Four swinging links carry the brush deck of a floor scrubber. Each pin crosses the machine and is the pivot for one link at either end.

Measured from the pin's middle, to each side:
- a 5 mm steel plate, inner face at 60 mm, with a reamed 12 mm hole;
- a 6 mm link from 66.4 to 72.4 mm, in a flanged polymer bush of 12 mm bore, 7 mm long.

The links swing through up to 41 degrees as the deck is lowered or raised, and must not slide off. Each end carries up to 600 N across the pin when the deck hits an obstacle. The pivots sit in spray and detergent, and get no grease. The pin has to come out for service. Yearly need: 1,200.

Spray and dry bushes call for a bare, smooth surface that won't rust, so the pin is stainless 304, turned from bar and left uncoated.

It is 11.96 mm in diameter for the reamed holes and bushes. The link's middle is only 4.4 mm outside the plate, so 600 N bends the pin with 2.6 N m, about 16 MPa. The bush sets the diameter more than strength does: 600 / (12 × 7) = 7 MPa on the polymer.

The pin is 154 mm long and alike at both ends. A groove 9 mm in diameter and 1.3 wide starts 72.7 mm from the middle, 0.3 beyond the link, for a DIN 6799 clip. With both clips on, neither link can slide off; with one off, the pin draws out sideways. Chamfered ends help it through the holes.

The part in build123d (millimetres):

```python
"""Link pin."""

from build123d import *

PLATE_T = 5
CHEEK_X = 60
LINK_T = 6
PIN_D = 12
LINK_X = CHEEK_X + PLATE_T + 1.4  # a bush's flange and 0.4 of play
PIN_GRIP = LINK_X + LINK_T + 0.3


def outline(points, plane=Plane.XY, inset=0):
    """A polygon of (u, v) or (u, v, corner radius)."""
    with BuildSketch(plane) as shape:
        Polygon(*[p[:2] for p in points], align=None)
        for u, v, r in (p for p in points if len(p) > 2):
            fillet(shape.vertices().sort_by_distance((u, v, 0))[0], r)
        if inset:
            offset(amount=-inset, kind=Kind.INTERSECTION)
    return shape.sketch


def turned(profile):
    """Revolves a profile of (diameter, z) or (diameter, z, corner radius) about z."""
    revolve(outline([(p[0] / 2, *p[1:]) for p in profile], Plane.XZ), Axis.Z)


grip = PIN_GRIP

d = PIN_D - 0.04
half = [(d, grip), (9, grip), (9, grip + 1.3), (d, grip + 1.3), (d, grip + 3.5), (d - 1.6, grip + 4.3), (0, grip + 4.3)]
with BuildPart() as pin:
    turned([*[(u, -z) for u, z in reversed(half)], *half])

result = pin.part
```
